The body of an electric cylinder, 180 a year, guides a sliding unit and carries 1.24 kN m of bending at its foot in an emergency stop. From the foot face, the unit, 92 mm long, starts at 17 mm, travels 200 mm and may overrun by 5; its band needs a 50 mm bore, and two opposite keys, 8 mm wide, reach 27.7 mm from the axis on a diagonal. A 64 mm square block below has a spigot 53.9 across and 4 high, and M8 screws reaching 19 mm in; a square cap above has a 49.9 mm spigot, 16 long, and M6 screws; both sets sit at 25 mm each way. The motor side, free to 52 mm from the axis, takes an M5 breather at 18 mm and an M10 × 1 grease plug at 164; buyers may add slot-mounted reed switches, or M3 brackets on the opposite face.

Two long inner grooves and the outer switch slots are slow to machine in a 330 mm length, but an extruded section has them from the start. The length is the sum of what goes in: 17 + 92 + 200 + 5 + 16 = 330 mm.

The section is 64 mm square, to match block and cap, with 7 mm of wall at mid-face. The full square less the bore has a modulus of 34 cm³, so 1.24 kN m gives 36 MPa before the slots are taken off. 6063 stands about 170. The foot comes closest to that, at an estimated 150 MPa round its tightened screws.

The grooves are 8.3 mm wide and reach 28.5 mm out, clear of the keys. Six switch slots are on three faces, and the fourth is left for the M3 brackets.

The foot is threaded M8, 22 mm deep, because each screw there carries about 12 kN; the cap needs only M6. A 54 mm register centres the block from outside the bore. The bore is honed and hard anodised for the acetal band.

CAD program (CadQuery, mm):

```python
"""Barrel."""

import math
import cadquery as cq

PITCH = {3: 0.5, 4: 0.7, 5: 0.8, 6: 1, 8: 1.25, 10: 1.5, 12: 1.75}
TAP_DRILL = {3: 2.5, 4: 3.3, 5: 4.2, 6: 5, 8: 6.8, 10: 8.5, 12: 10.2}
BODY_M = 6
BRACKET_M = 3
BLOCK_M = 8
BREATHER_M = 5
LEAD_IN, EDGE_BREAK, DRILL_POINT = 0.5, 0.3, 140
BODY_W, BODY_R, TIE_AT = 64, 6, 25
TIE_HOLES = [(x, y) for x in (-TIE_AT, TIE_AT) for y in (-TIE_AT, TIE_AT)]
BARREL_L = 330
SLOT_AT, SLOT_MOUTH, SLOT_W, SLOT_LIP, SLOT_DEPTH, SLOT_R = 11.3, 5.4, 6.5, 1.2, 4.8, 0.5  # for reed switches
FLUTE_AT, FLUTE_W, FLUTE_DEPTH = 19.3, 3.4, 1
PORT_Z = 164
PORT_M = 10
BREATHER_Z = 18
BRACKET_X, BRACKET_Z, BRACKET_THREAD = 11, (78, 308), 4.5
BRACKET_HOLES = [(x, z) for x in (-BRACKET_X, BRACKET_X) for z in BRACKET_Z]
BORE = 50
BARREL_THREAD = 18
BLOCK_THREAD = 22
KEYWAY_W = 8.3
KEYWAY_TO = 28.5
KEYWAY_R = 0.4
KEY_TURN = 45  # the side load acts along X, where the band bears on 35 degrees of plain bore each way
BLOCK_SPIGOT = 4
REGISTER_D = 54
REGISTER_DEPTH = BLOCK_SPIGOT + 0.2


def point_length(d):
    return d / 2 / math.tan(math.radians(DRILL_POINT / 2))


def drill_depth(m, thread):
    return thread + 3 * PITCH[m]


def tapped_holes(workplane, m, thread):
    """Cutters for tapped holes at the workplane's points, going down from it."""
    d, depth = TAP_DRILL[m], drill_depth(m, thread)
    cutter = (
        cq.Workplane("XZ")
        .polyline([
            (0, 0),
            (m / 2, 0),
            (m / 2, -thread),
            (d / 2, -thread),
            (d / 2, -depth),
            (0, -depth - point_length(d)),
        ])
        .close()
        .revolve(360, (0, 0, 0), (0, 1, 0))
        .val()
    )
    return workplane.eachpoint(lambda loc: cutter.moved(loc), True)


def barrel_extrusion():
    """The extruded section: switch slots on three faces, flutes on all four, two keyways on a diagonal and four screw ports."""
    face = BODY_W / 2
    body = cq.Workplane("XY").rect(BODY_W, BODY_W).extrude(BARREL_L).edges("|Z").fillet(BODY_R)

    flutes = (
        cq.Workplane("XY")
        .pushPoints([(face, -FLUTE_AT), (face, FLUTE_AT)])
        .rect(2 * FLUTE_DEPTH, FLUTE_W)
        .extrude(BARREL_L)
    )
    for turn in (0, 90, 180, 270):
        body = body.cut(flutes.rotate((0, 0, 0), (0, 0, 1), turn))

    slot_mouths = (
        cq.Workplane("XY")
        .pushPoints([(face, -SLOT_AT), (face, SLOT_AT)])
        .rect(2 * SLOT_DEPTH, SLOT_MOUTH)
        .extrude(BARREL_L)
    )
    slot_x = face - (SLOT_LIP + SLOT_DEPTH) / 2
    slots = (
        cq.Workplane("XY")
        .pushPoints([(slot_x, -SLOT_AT), (slot_x, SLOT_AT)])
        .rect(SLOT_DEPTH - SLOT_LIP, SLOT_W)
        .extrude(BARREL_L)
        .edges("|Z")
        .fillet(SLOT_R)
    )
    for turn in (180, 270, 360):
        body = body.cut(slot_mouths.rotate((0, 0, 0), (0, 0, 1), turn))
        body = body.cut(slots.rotate((0, 0, 0), (0, 0, 1), turn))

    keyways = (
        cq.Workplane("XY")
        .rect(2 * KEYWAY_TO, KEYWAY_W)
        .extrude(BARREL_L)
        .edges("|Z")
        .fillet(KEYWAY_R)
        .rotate((0, 0, 0), (0, 0, 1), KEY_TURN)
    )
    screw_ports = cq.Workplane("XY").pushPoints(TIE_HOLES).circle(TAP_DRILL[BODY_M] / 2).extrude(BARREL_L)
    return body.cut(keyways).cut(screw_ports)


# the bore, with its lead-ins and the register for the bearing block's spigot
bore = (
    cq.Workplane("XZ")
    .polyline([
        (0, 0),
        (REGISTER_D / 2 + EDGE_BREAK, 0),
        (REGISTER_D / 2, EDGE_BREAK),
        (REGISTER_D / 2, REGISTER_DEPTH),
        (BORE / 2 + LEAD_IN, REGISTER_DEPTH),
        (BORE / 2, REGISTER_DEPTH + LEAD_IN),
        (BORE / 2, BARREL_L - LEAD_IN),
        (BORE / 2 + LEAD_IN, BARREL_L),
        (0, BARREL_L),
    ])
    .close()
    .revolve(360, (0, 0, 0), (0, 1, 0))
)

top = cq.Workplane("XY", origin=(0, 0, BARREL_L))
underneath = cq.Workplane("XY").workplane(invert=True)
port_face = cq.Workplane("XZ", origin=(0, -BODY_W / 2, 0))
bracket_face = cq.Workplane("ZX", origin=(0, BODY_W / 2, 0))

barrel = (
    barrel_extrusion()
    .cut(bore)
    .cut(top.pushPoints(TIE_HOLES).circle(BODY_M / 2).extrude(-BARREL_THREAD))  # tapped
    .cut(tapped_holes(underneath.pushPoints(TIE_HOLES), BLOCK_M, BLOCK_THREAD))
    .cut(port_face.center(0, PORT_Z).circle(PORT_M / 2).extrude(-BODY_W / 4))  # grease port, M10 x 1
    .cut(port_face.center(0, BREATHER_Z).circle(BREATHER_M / 2).extrude(-BODY_W / 4))  # tapped
    .cut(tapped_holes(bracket_face.pushPoints([(z, x) for x, z in BRACKET_HOLES]), BRACKET_M, BRACKET_THREAD))
)

result = barrel
```
